On a pipe crawler's top track, the upper outer edge of each aluminium side plate can scrape on pipe ends and protruding stubs. A replaceable guard is wanted for the plate's 45° bevel, which is 9.9 mm wide and straight for 324 mm. M2 threads, 4.2 mm deep, are in the bevel at 52 and 156 mm to either side of its middle. Nothing may stand proud of the guard that could catch. The crawler works in wet pipes, and 20 guards are needed a year.

The guard is a flat strip of 304, harder than the aluminium it covers and free of rust without paint. It is laser-cut from sheet, then drilled, countersunk and chamfered at its ends, so a worn one is cheap to replace.

It covers the bevel's whole straight length at 324 x 10 mm. Thickness follows from the screws: an M2 countersink is 1.0 mm deep, so 1.5 mm sheet leaves 0.5 mm under it, and the heads lie flush. M2 x 5 screws then reach 3.5 mm into the plate, within the threads' 4.2 mm.

Square ends would stand 1.5 mm off the bevel, across the direction of travel, where a stub can catch. So the outer edge of each end has a 1.2 mm x 45° chamfer; that leaves a step of 0.3 mm, and stays 2.6 mm clear of the countersink.

The part in FreeCAD (millimetres):

```python
"""Edge strip."""

import FreeCAD as App
import Part
from FreeCAD import Vector

CLEARANCE = {2: 2.4, 3: 3.4, 4: 4.5, 5: 5.5, 6: 6.6, 8: 9.0}
SINK = {2: 4.4, 3: 6.3, 4: 9.4, 5: 10.4, 6: 12.6, 8: 17.3}  # ISO 15065, in which ISO 2009 heads lie flush
STRIP_L, STRIP_T, STRIP_SCREWS = 324, 1.5, [-156, -52, 52, 156]


def countersunk(shape, points, size, depth):
    """Clearance holes for ISO 2009 screws, down from the points."""
    r = CLEARANCE[size] / 2
    lead = SINK[size] / 2 - r
    for p in points:
        shape = shape.cut(Part.makeCylinder(r, depth, p - Vector(0, 0, depth)))
        shape = shape.cut(Part.makeCone(r - 0.1, r + lead, lead + 0.1, p - Vector(0, 0, lead + 0.1)))
    return shape


def make_edge_strip():
    strip = Part.makeBox(STRIP_L, 10, STRIP_T, Vector(-STRIP_L / 2, -5, 0))
    ends = [
        e for e in strip.Edges
        if abs(e.CenterOfMass.z - STRIP_T) < 1e-6 and abs(abs(e.CenterOfMass.x) - STRIP_L / 2) < 1e-6
    ]
    strip = strip.makeChamfer(1.2, ends)  # a stub slides up over the ends
    return countersunk(strip, [Vector(x, 0, STRIP_T) for x in STRIP_SCREWS], 2, STRIP_T)


result = make_edge_strip()
Part.show(result)
```
